- Pivot of a drone's folding arm. It also draws the joint's friction brake together.
- Datum: the fork's outer face on the head side; z runs along the axis.
- Fork cheeks: z 0 to 8.7, bore 9.5; z 26 to 34, bore 6.
- Arm tongue: z 9 to 25, in bronze bushes of 6 mm bore with 12 mm flanges. A friction washer fills z 25 to 26.
- Beyond z 34: spring washers 2.8 high with 5.3 bore, then an M5 locknut 6.2 high, set with high-strength thread lock.
- The springs' 3 kN must press the tongue on the washer without squeezing the fork.
- Beside the head the fork has a flat ledge, 5.05 from the axis, from z −3.5 to 0.
- Loads: 2.6 kN across the pin in flight. The turning tongue drags it with about 1.75 N m, which must not reach the nut.
- Outdoors; 600 a year.

The pin has to be a pivot, a tie bolt and a fixed key at once. It is turned from tempered 42CrMo4 bar and nickel plated against rain.

A 9.46 mm shoulder passes through the near cheek and ends at z 9, on the bush's flange. The head's underside stays 0.5 mm clear of the fork, so the 3 kN goes through tongue and washer instead of bending the cheeks together.

The shank is 5.96 mm for a running fit in the bushes. Half of 2.6 kN over its 27.9 mm² gives 47 MPa in shear. Bending is far greater: spread over the tongue and carried at the middles of the cheeks, the load puts 11.5 N m on a section modulus of 20.8 mm³, or 550 MPa, and the springs' pull adds 108 MPa. The tempered bar yields at 900 MPa, so the shank holds; plain steel yields at about 235 MPa and would bend, which is why it is not used. The M5 thread carries 3 kN on 14.2 mm², or 211 MPa. It ends at z 44, 1 mm past the nut.

Two flats, 10 mm apart, are milled on the 13 mm head. One lies 0.05 mm from the ledge and takes the drag. Within that play the pin still rocks about 0.7° each way, and the thread lock keeps this from working the nut loose.

CAD program (OpenSCAD, mm):

```openscad
// Hinge pin.
// Its shoulder passes one cheek of the fork and presses the tongue on the brake washer;
// its head stands clear of that cheek, with one flat on the ledge.

$fn = 96;

SIDES = [-1, 1];
LEAD = 0.5;  // lead-in chamfer
PIVOT_D = 6;
FORK_W = 34;
TONGUE_W = 16;
SHOULDER_D = 9.5;
PIN_HEAD_D = 13;
PIN_HEAD_H = 3.5;
PIN_FLATS = 10;
eps = 0.01;

module hinge_pin() {
    r = (PIVOT_D - 0.04) / 2;
    shoulder = (SHOULDER_D - 0.04) / 2;
    tongue = (FORK_W - TONGUE_W) / 2;
    shank = FORK_W - 1;
    end = FORK_W + 10;
    head = PIN_HEAD_D / 2;

    difference() {
        rotate_extrude()
            polygon([
                [0, -PIN_HEAD_H],
                [head - LEAD, -PIN_HEAD_H],
                [head, LEAD - PIN_HEAD_H],
                [head, -0.5],
                [shoulder, -0.5],
                [shoulder, tongue - 0.3],
                [shoulder - 0.3, tongue],
                [r, tongue],
                [r, shank - LEAD],
                [2.5, shank],
                [2.5, end - 0.6],
                [1.9, end],
                [0, end]
            ]);
        spanner_flats(PIN_FLATS, -PIN_HEAD_H - eps, 0);
    }
}

module spanner_flats(across, z0, z1) {
    for (s = SIDES)
        translate([s * across * 3 / 4, 0, (z0 + z1) / 2])
            cube([across / 2, 2 * across, z1 - z0], center = true);
}

hinge_pin();
```
